This is the bottom of a vacuum oven's cabinet. It joins the side walls and passes the weight to four castors.

Datum: x from the cabinet's centre, y back from its front face, z up from its underside (mm).

- Fits between side walls 746.96 apart, from y = 1.52 to 634.79.
- Two base rails, 123.9 × 625, rest on it at x = ±310.
- Castors at x = ±315, y = 46 and 588.8: four M6 carriage bolts each, on a 58 square, with 6 mm square necks.
- Chamber bolts with 10 mm shoulders pass at x = ±270, y = 160 and 400. They shift up to 1.9 with heat.
- Runner screws, 4.2 tapping, rise at x = ±278, y = 197.4 and 437.4.
- The rear cover's 4.2 tapping screws enter at x = 0 and ±320, z = 11.
- Each castor carries 900 N.
- 300 a year.

The base rails take the bending, so the floor only has to close the box and tie its walls together. A 1.52 mm sheet of DC01 does that, laser-cut and folded into a shallow tray.

All four flanges stand 20 mm up. They give the side walls a lap to be welded to, and the rear one takes the cover's screws in 3.3 mm pilot holes. The flanges stop 3.5 mm short of each corner, so that the bends don't run into each other.

The sixteen castor holes are 6.5 mm squares. They keep the carriage bolts from turning, so a castor can be changed from below with one spanner. The four chamber bolts pass through 16 mm holes. These leave 3 mm round each shoulder, more than the 1.9 mm of heat movement. The runner screws get 5.5 mm clearance holes, which allow for scatter in the welded frame.

CAD program (FreeCAD, mm):

```python
"""Floor. The origin is the middle of its underside, 318.155 behind the cabinet's front face."""

import math

import FreeCAD as App
import Part
from FreeCAD import Vector

T = 1.52  # housing, door, racks
T_COVER = 1.21
T_CHANNEL = 3.04
RELIEF = 0.5  # of a flange's end from the next bend
COVER_HOLE = 5.5
PILOT = {2.9: 2.3, 3.5: 2.8, 4.2: 3.3}  # holes that tapping screws cut their thread in
HALF_W, HALF_H, DEPTH = 375, 381, 636
FLANGE = 20
SHELL_D = DEPTH - T_COVER
SEAM_Z = HALF_H - 11
REAR_SCREW_X = (-320, 0, 320)
CASTOR_X = 315
CASTOR_INSET = 46
CASTOR_PITCH = 58
BOLT_SQUARE = 6.5
HOOP_Y = (160, 400)
FOOT_X = 270
FOOT_HOLE = 16
RUNNER_X = 278
RUNNER_PITCH = 240
Y, Z = Vector(0, 1, 0), Vector(0, 0, 1)


def u_line(half, low, high, radius, y):
    """The edges of a U with rounded corners, open at the top, in the plane at y."""
    x, z = half - radius, low + radius
    d = radius * math.sqrt(0.5)
    return [
        Part.LineSegment(Vector(-half, y, high), Vector(-half, y, z)).toShape(),
        Part.Arc(Vector(-half, y, z), Vector(-x - d, y, z - d), Vector(-x, y, low)).toShape(),
        Part.LineSegment(Vector(-x, y, low), Vector(x, y, low)).toShape(),
        Part.Arc(Vector(x, y, low), Vector(x + d, y, z - d), Vector(half, y, z)).toShape(),
        Part.LineSegment(Vector(half, y, z), Vector(half, y, high)).toShape(),
    ]


def channel(width, height, t, length):
    """A folded U along y, its back on z = 0; the inside radius is t."""
    half, y = width / 2, -length / 2
    outer = u_line(half, 0, height, 2 * t, y)
    inner = u_line(half - t, t, height, t, y)
    right = Part.LineSegment(Vector(half, y, height), Vector(half - t, y, height)).toShape()
    left = Part.LineSegment(Vector(t - half, y, height), Vector(-half, y, height)).toShape()
    section = Part.Face(Part.Wire(outer + [right] + inner[::-1] + [left]))
    return section.extrude(Y * length)


def tray(length, width, height, t=T):
    """A sheet on z = 0 with four flanges folded up and relieved corners."""
    corner = 2 * t + RELIEF
    sides = channel(length, height, t, width - 2 * corner)
    ends = channel(width, height, t, length - 2 * corner).rotated(Vector(0, 0, 0), Z, 90)
    return sides.fuse(ends).removeSplitter()


def drill(shape, places, d, out=Z, depth=None):
    """Cuts holes along out at each place: through, or down to depth."""
    return shape.cut([
        Part.makeCylinder(d / 2, depth or 200, Vector(*p) - out * (depth or 100), out)
        for p in places
    ])


def square_holes(shape, places):
    """Cuts the holes that keep carriage bolts from turning, so that a castor is changed from below."""
    return shape.cut([
        Part.makeBox(BOLT_SQUARE, BOLT_SQUARE, T_CHANNEL, Vector(x - BOLT_SQUARE / 2, y - BOLT_SQUARE / 2, 0))
        for x, y in places
    ])


def grid(pitch, middle=(0, 0)):
    return [(middle[0] + i * pitch[0] / 2, middle[1] + j * pitch[1] / 2) for i in (-1, 1) for j in (-1, 1)]


CASTORS = [(x, y) for y in (CASTOR_INSET, SHELL_D - CASTOR_INSET) for x in (-CASTOR_X, CASTOR_X)]
CASTOR_SCREWS = [p for c in CASTORS for p in grid((CASTOR_PITCH, CASTOR_PITCH), c)]
FEET = [(x, y) for y in HOOP_Y for x in (-FOOT_X, FOOT_X)]
RUNNER_SCREWS = grid((2 * RUNNER_X, RUNNER_PITCH), (0, SHELL_D / 2))


def make_roof():
    roof = tray(2 * (HALF_W - T), SHELL_D - T, FLANGE)
    rear_screws = [(x, (SHELL_D - T) / 2, HALF_H - SEAM_Z) for x in REAR_SCREW_X]
    return drill(roof, rear_screws, PILOT[4.2], Y, T)


middle = (SHELL_D + T) / 2
floor = make_roof()
floor = square_holes(floor, [(x, y - middle) for x, y in CASTOR_SCREWS])
floor = drill(floor, [(x, y - middle, 0) for x, y in FEET], FOOT_HOLE)
floor = drill(floor, [(x, y - middle, 0) for x, y in RUNNER_SCREWS], COVER_HOLE)

result = floor
Part.show(result)
```
